The bed of a stalk cutter carries two 75 mm ball rails side by side, 37 mm apart, with a pinion between them that drives two jaws apart and together. Below it a 28 mm gearmotor sits on the axis, with a 14 mm pilot 2 mm high and two M3 threads on a 22 mm circle, inside a tool body with two M4 threads on a 42 mm circle. Above the rails' seat the jaws' racks end at 18 mm, and a cover must close the top just over them. Fully open, each rack reaches 38 mm from the axis and has to be stopped there against 220 N; a cut pulls with 180 N about 75 mm above the rails' balls. The rails are tapped from below, M3 at 20 mm pitch. Sixty a year, in wet crops.

Both rails must lie in one plane, so the bed is one milled block of 6061, 92 x 60 x 26.3 mm. Outline, bed and most holes are cut in one set-up.

The bed is a 76 mm wide channel over an 8 mm floor. The 8 mm walls at its ends stop the open racks: 220 N, 14 mm above the floor, gives about 13 MPa even on the rack's own 23 mm width. The walls end 0.3 mm above the racks and take the cover's four M3 screws.

Eight M3 screws hold the rails from below. Their heads sink 4 mm into the floor, so the underside stays flat on the tool body.

A 14 mm seat, 2.5 mm deep, centres the motor, and its shaft passes an 8.5 mm hole. The motor's two M3 and the body's two M4 screws go in from above, sunk under the moving parts. Tumbling and anodising finish it for the wet.

The part in CadQuery (millimetres):

```python
"""Jaw guide."""

import math
import cadquery as cq

PITCH = {3: 0.5}
CORE = {3: 2.5}
CLEAR = {3: 3.4, 4: 4.5}
COUNTERBORE = {3: 6, 4: 8}
BODY_PCD = 42
GUIDE = (92, 60, 26.3)
GUIDE_FLOOR = 8
MOTOR_PCD = 22
MOTOR_PILOT = 14
COVER_SCREWS = (42, 20)
RAIL_Y = 18.5
RAIL_SCREWS = (-30, -10, 10, 30)
STROKE = 14
PAD = (34, 14)
FINGER = (9.5, 24)
PAD_BACK = 0.5
FINGER_X = STROKE + PAD_BACK + PAD[1]
POINT = 0.18  # the drill's, in diameters


def tapped(m, engaged):
    """A blind thread for a screw that enters so far."""
    thread = math.ceil(2 * (engaged + 1.6 * PITCH[m])) / 2
    depth = thread + math.ceil(4 * PITCH[m]) / 2
    d = CORE[m]
    return (
        cq.Workplane("XZ")
        .polyline([
            (0, 0.5),
            (m / 2, 0.5),
            (m / 2, -thread),
            (d / 2, -thread),
            (d / 2, -depth),
            (0, -depth - POINT * d),
        ])
        .close()
        .revolve(360, (0, 0), (0, 1))
        .val()
    )


def counterbored(m, depth, grip):
    """A clearance hole that leaves so much metal under the head."""
    return CLEAR[m], COUNTERBORE[m], depth - grip


RACK_END = FINGER_X + FINGER[0]


def make_jaw_guide():
    """A bed for the two ball guides, with the pinion between them; its end walls stop the open jaws. z runs up from the underside, so the rails' seat lies at z = 8"""
    floor = cq.Workplane("XY", origin=(0, 0, GUIDE_FLOOR))
    top = cq.Workplane("XY", origin=(0, 0, GUIDE[2]))
    cover_thread = tapped(3, 6)

    guide = (
        cq.Workplane("XY")
        .box(*GUIDE, centered=(True, True, False))
        .edges("|Z")
        .fillet(4)
        .cut(floor.box(2 * RACK_END, 2 * GUIDE[1], GUIDE[2], centered=(True, True, False)))
    )

    # Between the two ball guides.
    guide = (
        guide.copyWorkplane(floor)
        .pushPoints([(-BODY_PCD / 2, 0), (BODY_PCD / 2, 0)])
        .cboreHole(*counterbored(4, GUIDE_FLOOR, 3.5))
        .copyWorkplane(floor)
        .pushPoints([(0, -MOTOR_PCD / 2), (0, MOTOR_PCD / 2)])
        .cboreHole(*counterbored(3, GUIDE_FLOOR, 4.5))
        .copyWorkplane(floor)
        .pushPoints([(0, 0)])
        .hole(8.5)
    )

    guide = (
        guide.faces("<Z")
        .workplane(origin=(0, 0, 0))
        .hole(MOTOR_PILOT, 2.5)
        .faces("<Z")
        .workplane(origin=(0, 0, 0))
        .pushPoints([(x, side * RAIL_Y) for side in (-1, 1) for x in RAIL_SCREWS])
        .cboreHole(*counterbored(3, GUIDE_FLOOR, 4))
    )

    covers = (
        top.rarray(2 * COVER_SCREWS[0], 2 * COVER_SCREWS[1], 2, 2)
        .eachpoint(lambda loc: cover_thread.moved(loc), useLocalCoordinates=True)
    )
    for hole in covers.vals():
        guide = guide.cut(cq.Workplane(obj=hole))
    return guide


result = make_jaw_guide()
```
